- Mounts an encoder at the back of a servo motor and lets a fitter turn it to align its signals, then lock it.
- Datum: floor of the ring's recess, z towards the encoder.
- Recess: 65 mm H8, 1.5 mm deep.
- Two clamps, opposite each other, reach in to 30.25 mm from the axis and press down at z = 3. They must work at any angle of the ring.
- The encoder hangs on a flat spring, 0.3 mm thick, whose underside lies at z = 6. Two M3×6 screws fix the spring at radius 26.5, opposite each other. Elsewhere it must move freely.
- Two screw heads, 5.6 mm wide, hang below the spring at radius 17.
- Load: the encoder's own friction and shaking. About 110 °C.
- 1,500 a year.

Alignment means turning, so the piece is a plain ring with an unbroken flange. It is turned from 6061-T6 tube.

The flange is 64.92 mm across, which turns in the 65 mm recess without visible play. It is 3 mm thick, so its top meets the clamps. Above it the body narrows to 59 mm. The 0.4 mm radius at the wall's foot reaches 29.9 mm from the axis, so it clears the clamps' tips by 0.35 mm at every angle; a tolerance of ±0.3 mm on the body's diameter takes at most 0.15 mm of that. On a 60 mm body the same radius would reach 30.4 mm, 0.15 mm under the tips, where it stands 0.03 mm above the flange. Cutting it to 0.2 mm there would leave only 0.05 mm, less than the tolerance takes. The 59 mm body keeps 1.5 mm of metal outside the M3 threads.

The bore is 46 mm. The hanging screw heads reach 19.8 mm from the axis, so 3.2 mm stays free round them.

The spring may touch only at its two fixing points. The top is therefore milled down by 1.5 mm, except for two pads 8 mm wide that stand at z = 6. An M3 thread runs right through each pad, and 5.7 mm of the screw engages below the spring.

The part in OpenSCAD (millimetres):

```openscad
// Encoder ring.

$fn = 180;
eps = 0.01;

LEAD_IN = 0.5;
NOSE_R = 0.4;  // left in turned corners
MOUNT_RING = [46, 59, 65];  // bore, body and flange; the corner at the body's foot stays clear of the clamps
MOUNT_RING_H = 6;
MOUNT_FLANGE_T = 3;
MOUNT_PLAY = 0.08;
MOUNT_PAD_W = 8;  // two pads leave the flexure free above the ring
MOUNT_PAD_H = 1.5;
OUTER_EAR = 26.5;

MOUNT_FLANGE_D = MOUNT_RING[2] - MOUNT_PLAY;

bore = MOUNT_RING[0] / 2;
body = MOUNT_RING[1] / 2;
flange = MOUNT_FLANGE_D / 2;

// Half a section through the axis: corners [radius, z].
module section() {
    offset(r = -NOSE_R) offset(delta = NOSE_R)
        polygon([
            [bore, 0],
            [flange - LEAD_IN, 0],
            [flange, LEAD_IN],
            [flange, MOUNT_FLANGE_T],
            [body, MOUNT_FLANGE_T],
            [body, MOUNT_RING_H],
            [bore, MOUNT_RING_H]
        ]);
}

module ring() {
    difference() {
        rotate_extrude() section();

        translate([0, 0, MOUNT_RING_H - MOUNT_PAD_H])
            linear_extrude(MOUNT_PAD_H + eps)
                difference() {
                    circle(flange);
                    square([2 * flange + 2 * eps, MOUNT_PAD_W], center = true);
                }

        for (a = [0, 180])
            rotate([0, 0, a])
                translate([OUTER_EAR, 0, -eps])
                    cylinder(d = 3, h = MOUNT_RING_H + 2 * eps);
    }
}

ring();
```
